Design the left wall of a mower's lifting engine carrier (600 a year, outdoors). Datum: crankshaft axis and the top face of the 5 mm engine plate, whose edge lies 95 mm out, but only 78 out from 215 behind, where the lower links swing beside it, and turns inward at 45° from 67 ahead to a nose 62 out. Its rear flange starts 314 behind. Two link pivots lie 209 behind, 26 and 68 above the face. Each has a sleeve clamped by an M8 bolt against the wall's inner face, with a spigot of 11 mm, 4.5 long; the upper spigot sits 1 below its pivot. In bumps the links pull and push with about 2,100 N each, in opposite directions. A cover 71 below takes M6 screws 81 out, at 35 ahead, 115 and 275 behind. A socket must reach an engine bolt from below, 72 out and 72 behind. The deck's opening is 111 out; a shelf comes down to 91 above.

The wall has to close the belt space, carry the cover and reach up to the links, so I make it from one 5 mm S235 blank, laser-cut and bent. It runs flat along the plate's edge, on past the narrower tail to the rear flange, and turns in at 45° round the nose. The 17 mm beside the tail stays open for the links.

From 55 mm ahead of the crankshaft round to the nose, where the wall has no foot, its lower edge comes down to 0.5 mm above the cover. If it stopped level with the top of the foot's bend, it would leave the belt space open there by 10 mm. A relief slot 5 mm wide at the foot's front end runs 1 mm past the bend, so that the foot can still be bent. Only this slot stays open, 5 mm wide and 11 mm high above the cover.

Between 55 and 230 mm behind the crankshaft it rises as a gusset to 82 mm above the plate, 9 mm under the shelf. The two 11 mm seats are reamed H7, with a 0.5 mm chamfer on the inner face. The spigots then carry the links' force at 2,100 / (11 × 4) = 48 MPa, and the bolts only clamp.

A 28 mm foot is bent inward along the bottom and tapped M6 for the cover's screws, so no nuts are needed in the belt space. A 22 mm bite in the foot's edge lets the socket through to the engine bolt. The wall's outer face is 100 mm out, which leaves room for bolt heads in the opening.

The model, in build123d:

```python
"""Left wall (cheek) of the engine carrier, with a gusset above the engine plate.

X runs to the left, Y to the rear and Z up. The origin lies 15 ahead of the crankshaft axis and 170 below the plate's top face.
"""

from math import cos, radians, sin
from build123d import *

SUB, COMMON = Mode.SUBTRACT, Mode.INTERSECT
SIDES = (1, -1)
HEAVY = 5
WELD_GAP = 0.5  # also between the wall's lower edge and the cover
DECK_HALF = 300
DECK_TOP = 185
CRANK_Y = 15
ENGINE_PCD = 203
SUMP = 15
PLATE_TOP, CARRIER_Y, CHEEK_X = DECK_TOP - SUMP, (-88, 334), 95
PLATE_UNDER = PLATE_TOP - HEAVY
GUSSET = [(70, PLATE_TOP), (102, 236, 15), (183, 252, 30), (245, 252, 6), (245, PLATE_TOP, 6)]  # y and z: the cheeks rise out of the opening to the upper links
CHEEK_KNEE, NOSE_HALF, CHEEK_FOOT, FOOT_FROM = -53, 62, 28, -35  # cheeks and flanges close round the belt
HOOD_T = 2
HOOD_Z = 97
HOOD_TOP, HOOD_SCREWS = HOOD_Z + HOOD_T, [(side * 81, y) for side in SIDES for y in (-20, 130, 290)]
POST_Y = 372
POST_Z = (222, 264)
ARM_LONG = 150
ARM_DROP = 10
SLEEVE_SEAT = (11, 6, 0.5)
ECCENTRIC = 1


def at_x(x):
    return Plane.YZ.offset(x)


def at_y(y):
    return Plane.XZ.offset(-y)


def at_z(z):
    return Plane.XY.offset(z)


def polar(r, angle):
    return r * cos(radians(angle)), r * sin(radians(angle))


def circle_of(d, count, start=0):
    return [polar(d / 2, start + 360 / count * k) for k in range(count)]


def moved(spots, dx, dy):
    return [(x + dx, y + dy) for x, y in spots]


def outline(plane, points):
    """A polygon; a third number rounds that corner."""
    with BuildSketch(plane) as sketch:
        Polygon(*[p[:2] for p in points], align=None)
        for u, v, radius in (p for p in points if len(p) > 2 and p[2]):
            fillet(sketch.vertices().sort_by_distance((u, v, 0))[0], radius)
    return sketch.sketch


def discs(plane, spots, d):
    with BuildSketch(plane) as sketch:
        with Locations(*spots):
            Circle(d / 2)
    return sketch.sketch


def folded(plane, line, t, radius=None):
    """The section of a sheet whose middle follows the line, with a bend at each corner."""
    radius, points = radius or t, [Vector(p) for p in line]
    ways = [(b - a).normalized() for a, b in zip(points, points[1:])]
    left, right = [], []
    for point, before, after in zip(points, ways[:1] + ways, ways + ways[-1:]):
        turn = before.cross(after).Z
        out = Vector(0, 0, 1).cross(before + after) * (t / 2 / (1 + before.dot(after)))
        for side, sign in ((left, 1), (right, -1)):
            corner = point + out * sign
            side.append((corner.X, corner.Y, 0 if abs(turn) < 1e-9 else radius if turn * sign > 0 else radius + t))
    return outline(plane, left + right[::-1])


def boss(z0, z1, d, spot=(0, 0), mode=Mode.ADD):
    extrude(discs(at_z(z0), spot if isinstance(spot, list) else [spot], d), z1 - z0, mode=mode)


def spindle(start, way, points, mode=Mode.ADD):
    """A profile of (radius, distance from the start), revolved about any axis."""
    frame = Plane(origin=start, z_dir=way)
    revolve(outline(Plane(origin=start, x_dir=frame.x_dir, z_dir=-frame.y_dir), points), Axis(start, way), mode=mode)


ENGINE_BOLTS = circle_of(ENGINE_PCD, 4, 45)
ARM_WAY = Vector(0, *polar(1, 180 + ARM_DROP))
SHAFT_AXES = [Vector(0, POST_Y, z) for z in POST_Z]  # lower, upper
CHEEK_AXES = [axis + ARM_WAY * ARM_LONG for axis in SHAFT_AXES]
CHEEK_HOLES = [CHEEK_AXES[0], CHEEK_AXES[1] - (0, 0, ECCENTRIC)]


def sleeve_seat(start, way):
    """The reamed seat of a sleeve's spigot, right through the wall, chamfered where it starts."""
    d, deep, edge = SLEEVE_SEAT
    spindle(start, way, [(0, 0), (d / 2 + edge, 0), (d / 2, edge), (d / 2, deep), (0, deep + 0.3 * d)], SUB)


LEFT = (1, 0, 0)

x, front, rear, low = CHEEK_X + HEAVY / 2, CARRIER_Y[0], CARRIER_Y[1] - HEAVY, HOOD_TOP + WELD_GAP
slot, relief = FOOT_FROM - HEAVY, HOOD_TOP + 2 * HEAVY + 1  # front and top of the relief slot, which runs 1 past the foot's bend
nose, toe, foot = x - NOSE_HALF - HEAVY / 2, CHEEK_X + HEAVY - CHEEK_FOOT, HOOD_TOP + HEAVY / 2
with BuildPart() as part:
    extrude(folded(at_z(low), [(x - nose, CHEEK_KNEE - nose), (x, CHEEK_KNEE), (x, rear)], HEAVY), DECK_TOP)
    extrude(outline(at_x(0), [(front, low), (front, PLATE_TOP), *GUSSET, (rear, PLATE_TOP), (rear, relief), (slot, relief), (slot, low)]), DECK_HALF, mode=COMMON)
    extrude(folded(at_y(rear), [(toe, foot), (x, foot), (x, PLATE_UNDER)], HEAVY), rear - FOOT_FROM)
    for hole in CHEEK_HOLES:
        sleeve_seat(hole + (CHEEK_X, 0, 0), LEFT)
    boss(HOOD_TOP, HOOD_TOP + HEAVY, 6, HOOD_SCREWS[:3], SUB)  # M6
    boss(HOOD_TOP, HOOD_TOP + HEAVY, 22, moved(ENGINE_BOLTS, 0, CRANK_Y)[0], SUB)  # a socket reaches the engine's bolt

result = part.part
```
